A toy robot's boot opens at the toe. The cap swings on two of these pivots, one in each cheek, which show as big round bolts.

Datum: the cheek's outer face, on the pivot's axis; depths inward.
- Cheek: bore 6.3 mm. At its mouth is a seat, 8.4 across and 1.6 deep, for a 6 x 1.5 friction ring; its flared edge is about 9.3 across.
- Shin: a fork with a 4.3 slot, at depths 3.3 to 6.8, closes over the pivot from behind. A rib at 9.5 to 10.7 has a 6.1 slot for its end. A tongue on the shin's front, at depths 3.0 to 4.2, shuts the fork's mouth 0.05 ahead of the shank.
- The pivot may neither turn nor come out, and no glue may come near the cap.
- The head hides ring and seat.
- A 70 N pull on the cap may fall on one pivot.
- 400,000 a year.

Glue is ruled out, so the shape must lock the pivot. Its 6 mm shank has two flats, 4.2 apart and 3.7 long, where the shin's fork slides over it. The flats stop it from turning, and the shoulders at their ends stop it from coming out. The tongue on the shin's front keeps a forward pull from drawing it out of the fork.

The shank reaches 11.2 deep, so its tip also rests in the inner rib. Held at two places, it cannot tilt under the cap.

The low domed head, 15 across, covers the ring's seat and keeps the ring in. Its underside stands off the cheek by 0.15 or more, so the friction comes from the ring and not from the head.

A core hole of about 2.3 keeps the walls thin enough to mould without sinks. At the flats 19 mm² remain, and 70 N makes 3.7 MPa of shear there. Bending is harder on them: the cheek bears on the shank from 1.6 deep, up to 1.7 from the fork, and 119 N·mm on a section modulus of 14 mm³ makes about 8.5 MPa. ABS yields near 40 MPa and carries both easily. The mould parts along the axis, facing the flats, and one slide forms the hole.

The part in build123d (millimetres):

```python
"""Toe pivot. z = 0 is the cheek's outer face, and z points outward, so depths are negative.
CHEEK_OUT, PIVOT_END and PIVOT_NECK count from the boot's middle."""

import math
from functools import cache
from build123d import *

CUT = Mode.SUBTRACT
DRAFT, RIB_DRAFT = 1.0, 0.6
PLAY = 0.15  # a side, in bearings and seats
LEAD = 0.4  # lead-in of pins, sockets and seats
ANKLE_Z = 36
SOLE_T = 12
CHEEK_OUT = 26
PIVOT_D, PIVOT_HEAD_D, PIVOT_END = 6, 15, 14.5
PIVOT_NECK, PIVOT_FLATS, PIVOT_CORE_D = (18.8, 22.5), 4.2, 2.2


def tan(angle):
    return math.tan(math.radians(angle))


def spot(point, axis, level):
    """A sketch point in space. Sketches square to x are (y, z), to y (x, z), to z (x, y)."""
    u, v = point[:2]
    return Vector({"x": (level, u, v), "y": (u, level, v), "z": (u, v, level)}[axis])


def rect(u0, u1, v0, v1, radius=0):
    (u0, u1), (v0, v1) = sorted((u0, u1)), sorted((v0, v1))
    return [(u0, v0, radius), (u1, v0, radius), (u1, v1, radius), (u0, v1, radius)]


def shifted(before, point, after, by):
    """A corner with both of its sides moved to the right by that much, and how it turns."""
    a, b = (Vector(*point[:2]) - Vector(*before[:2])).normalized(), (Vector(*after[:2]) - Vector(*point[:2])).normalized()
    move = Vector(a.Y + b.Y, -a.X - b.X) * (by / (1 + a.dot(b)))
    return point[0] + move.X, point[1] + move.Y, math.copysign(1, a.cross(b).Z)


def grown(points, by):
    """A closed outline moved outward; a third number is that corner's radius."""
    by *= math.copysign(1, sum(a[0] * b[1] - a[1] * b[0] for a, b in zip(points, points[1:] + points[:1])))
    moved = [shifted(points[k - 1], p, points[(k + 1) % len(points)], by) for k, p in enumerate(points)]
    return [(u, v, max(p[2] + turn * by, 0.1) if len(p) > 2 and p[2] else 0) for p, (u, v, turn) in zip(points, moved)]


def loop(points, axis, level, smooth=False):
    """A closed wire: straight sides with round corners, or one smooth curve."""
    at = [spot(p, axis, level) for p in points]
    if smooth:
        return Wire([Edge.make_spline(at, periodic=True, parameters=list(range(len(at) + 1)))])
    ends, edges = [], []
    for k, p in enumerate(points):
        a, b = (at[k - 1] - at[k]).normalized(), (at[(k + 1) % len(at)] - at[k]).normalized()
        radius, half = p[2] if len(p) > 2 else 0, math.acos(max(a.dot(b), -1)) / 2
        reach = radius / math.tan(half)
        ends.append((at[k] + a * reach, at[k] + (a + b).normalized() * (radius / math.sin(half) - radius) if radius else None, at[k] + b * reach))
    for (start, middle, end), following in zip(ends, ends[1:] + ends[:1]):
        edges += [Edge.make_three_point_arc(start, middle, end)] if middle else []
        edges.append(Edge.make_line(end, following[0]))
    return Wire(edges)


def pad(points, axis, start, end, draft=DRAFT, smooth=False):
    """An outline drawn at start and pushed to end. It narrows by the draft, and widens if that is negative."""
    first = loop(points, axis, start, smooth)
    if not draft:
        return Solid.extrude(Face(first), spot((0, 0), axis, end - start))
    return Solid.make_loft([first, loop(grown(points, -abs(end - start) * tan(draft)), axis, end, smooth)], ruled=True)


def rod(point, axis, start, end, d, draft=0.0):
    """A round post or hole of diameter d at start."""
    a, b = spot(point, axis, start), spot(point, axis, end)
    place, length = Plane(a, z_dir=b - a), abs(end - start)
    return Solid.make_cone(d / 2, d / 2 - length * tan(draft), length, place) if draft else Solid.make_cylinder(d / 2, length, place)


PIVOT_SEAT = CHEEK_OUT - (ANKLE_Z - SOLE_T) * tan(RIB_DRAFT)


def pivot_core(past=0.0):
    return rod((0, 0), "z", 0, PIVOT_END - PIVOT_SEAT - 0.5 - past, PIVOT_CORE_D, -RIB_DRAFT)


@cache
def make_toe_pivot():
    """A hollow pin. The shin's back forks the two flats of its neck, so that it can neither turn nor come out; the toe cap turns on it."""
    shank, head, length = PIVOT_D / 2, PIVOT_HEAD_D / 2, PIVOT_SEAT - PIVOT_END
    with BuildPart() as pivot:
        with BuildSketch(Plane.XZ):
            with BuildLine():
                Polyline((0, 1.8), (head - 0.7, 1.6), (head, 1.1), (head, PLAY + 0.1), (shank, PLAY), (shank, LEAD - length), (shank - LEAD, -length),
                         (0, -length), close=True)
            make_face()
        revolve(axis=Axis.Z)
        add([pad(rect(s * PIVOT_FLATS / 2, s * PIVOT_D, -PIVOT_D, PIVOT_D), "z", *(x - PIVOT_SEAT for x in PIVOT_NECK), 0) for s in (1, -1)], mode=CUT)
        add(pivot_core(), mode=CUT)
    return pivot.part


result = make_toe_pivot()
```
